Closes the end of a motor-driven slide and supports the free end of its ball screw. Datum: middle of the base's underside at its end face; y across, z up.

Neighbours:
- Base: aluminium channel 140 wide, floor 13 thick, sides 52 high. M5 threads at y = 0 and ±56, z = 6.5. Two 5 mm dowels at y = ±28, z = 6.5 stand out 6.
- Ball screw at z = 36, with a 6000 bearing (10 × 26 × 8) that must be free to move lengthwise. An 8 mm shaft continues outward to a hand knob.
- Rubber buffer with M4 stud, 5 long, at y = 34, z = 50.
- Flat cover 92 wide, underside at z = 70, with M4 screws at y = ±30.

If the limit sensor fails, the motor presses the carriage on the buffer with 1,350 N. The dowels must bring the bearing back into line after service. 240 a year.

Bearing, dowels and buffer need true positions in one plate, so it is milled from 12 mm aluminium 6061-T6. The outline follows the channel up to 52 mm, then slopes in to the cover's 92 mm at 70 mm height.

The bearing seat is 26 mm in diameter, bored to H7 so that the bearing can slide, and 9 deep for an 8 mm bearing. That leaves 1 mm for the screw to grow when warm. Behind it a 20 mm hole passes the shaft and leaves a 3 mm shoulder.

Three counterbored M5 screws hold the plate, and two 5.02 mm holes slip over the dowels. Buffer and cover screws have blind M4 threads, 7 deep.

The buffer force bends the plate most at the screw line: 1,350 N × 43.5 mm = 59 N m, about 25 MPa through the holes. Prying about the lower edge puts some 3.5 kN on an average M5 screw, and more beside the buffer. That is acceptable for a rare fault, but the screws must be tightened fully.

CAD program (FreeCAD, mm):

```python
"""Far plate."""

import FreeCAD as App
import Part
from FreeCAD import Vector

X = Vector(1, 0, 0)
Z = Vector(0, 0, 1)


def at_x(x, pattern):
    return [Vector(x, y, z) for y, z in pattern]


PITCH = {3: 0.5, 4: 0.7, 5: 0.8, 6: 1, 8: 1.25, 10: 1.5, 12: 1.75, 16: 2}
CLEAR = {3: 3.4, 4: 4.5, 5: 5.5, 6: 6.6, 8: 9, 10: 11, 12: 13.5}
SINK = {3: 6.5, 4: 7.6, 5: 9.5, 6: 11, 8: 15, 10: 18}
DOWEL, DOWEL_LONG, DOWEL_IN, LEAD_IN = 5, 16, 10, 0.5  # ISO 2338
PRESSED, SLIP = DOWEL - 0.02, DOWEL + 0.02
SLIDE_HALF = 70
SLIDE_FLOOR = 13
SLIDE_SIDE = 52
END_PLATE = 12
COVER_HALF = 46
COVER_Z = 70
COVER_SCREWS = (-30, 30)
SCREW_Z = 36
MOUNT = 56
FAR_SEAT = 26
BUFFER_AT = (34, 50)
END_SCREWS = [(y, SLIDE_FLOOR / 2) for y in (-MOUNT, 0, MOUNT)]
END_DOWELS = [(y, SLIDE_FLOOR / 2) for y in (-28, 28)]


def drill(shape, points, way, d, depth):
    for p in points:
        shape = shape.cut(Part.makeCylinder(d / 2, depth, p, way))
    return shape


def tap(shape, points, way, m, depth, blind=False):
    """A thread at its major diameter; the core hole of a blind one runs three pitches deeper."""
    shape = drill(shape, points, way, m, depth)
    if blind:
        shape = drill(shape, points, way, round(m - PITCH[m], 1), depth + 3 * PITCH[m])
    return shape


def counterbore(shape, points, way, m, head, depth):
    shape = drill(shape, points, way, CLEAR[m], depth)
    return drill(shape, points, way, SINK[m], head)


def lead_in(shape, points, way, d):
    for p in points:
        shape = shape.cut(Part.makeCone(d / 2 + LEAD_IN, d / 2, LEAD_IN, p, way))
    return shape


def seat_bore(shape, points, way, d, depth):
    shape = drill(shape, points, way, d, depth)
    return lead_in(shape, points, way, d)


def dowel_holes(shape, points, way, d):
    """A blind reamed hole, PRESSED or SLIP; its core hole runs 1 deeper."""
    depth = DOWEL_IN if d == PRESSED else DOWEL_LONG - DOWEL_IN + 0.5
    shape = seat_bore(shape, points, way, d, depth)
    return drill(shape, points, way, DOWEL - 0.2, depth + 1)


def end_plate(way):
    """From the base's end at x = 0 outward."""
    half = [(SLIDE_HALF, 0), (SLIDE_HALF, SLIDE_SIDE), (COVER_HALF, COVER_Z)]
    outline = at_x(0, half + [(-y, z) for y, z in reversed(half)])
    shape = Part.Face(Part.makePolygon(outline + outline[:1])).extrude(X * (way * END_PLATE))
    shape = counterbore(shape, at_x(way * END_PLATE, END_SCREWS), X * -way, 5, 5.5, END_PLATE)
    shape = dowel_holes(shape, at_x(0, END_DOWELS), X * way, SLIP)
    cover_screws = [Vector(way * END_PLATE / 2, y, COVER_Z) for y in COVER_SCREWS]
    return tap(shape, cover_screws, Z * -1, 4, 7, blind=True)


plate = end_plate(-1)
plate = seat_bore(plate, [Vector(0, 0, SCREW_Z)], X * -1, FAR_SEAT, 9)
plate = drill(plate, [Vector(0, 0, SCREW_Z)], X * -1, 20, END_PLATE)
plate = tap(plate, at_x(0, [BUFFER_AT]), X * -1, 4, 7, blind=True)

result = plate
Part.show(result)
```
